An ice shaver's vertical spindle slides down through the hub of its pulley as the ice is used up. This part closes the spindle's top end and stops the descent before the spikes reach the blade.

The spindle's end is 24.9 mm across, with an M6 tapped hole in the middle and two 5.1 mm keyways running out at the rim. The hub below is 36 mm across with a 25 mm bore; its keyways reach 14.8 mm from the axis. At the lowest point the spindle's end face must stand 12 mm above the hub. Spindle and hub turn together. Allow for 300 N on landing.

When raised, the end passes through a 37 mm hole, then into a tapered guard that leaves 30 mm above the end face. Grease is present. We need 3,000 a year.

The stop height calls for a skirt: it reaches 12 mm down from the spindle's end face and lands on the hub.

The skirt is 31 mm outside and 25.2 mm inside. It slips over the spindle with 0.3 mm to spare and leaves 3 mm all round in the 37 mm hole. Its end is wider than the keyways' outer ends, so it bridges them and still has about 230 mm² on the hub. At 300 N that is 1.3 MPa, and nothing rubs, because both pieces turn together. Aluminium 6061-T6 is ample.

A 3 mm top with a 6.6 mm hole takes one M6 screw into the spindle. The skirt also closes the open ends of the keyways. The top edge has a 1 mm chamfer. Every face is round about one axis, so the cap is turned from bar.

The part in FreeCAD (millimetres):

```python
"""Spindle cap."""

import FreeCAD as App
import Part
from FreeCAD import Vector

CAP_D, CAP_BORE, CAP_SKIRT, CAP_WALL = 31, 25.2, 12, 3

r, bore, w = CAP_D / 2, CAP_BORE / 2, CAP_WALL

# corners (r, z), turned about z
corners = [(3.3, 0), (bore, 0), (bore, -CAP_SKIRT), (r, -CAP_SKIRT), (r, w - 1), (r - 1, w), (3.3, w)]
profile = Part.makePolygon([Vector(x, 0, z) for x, z in corners + corners[:1]])
result = Part.Face(profile).revolve(Vector(0, 0, 0), Vector(0, 0, 1), 360)

Part.show(result)
```
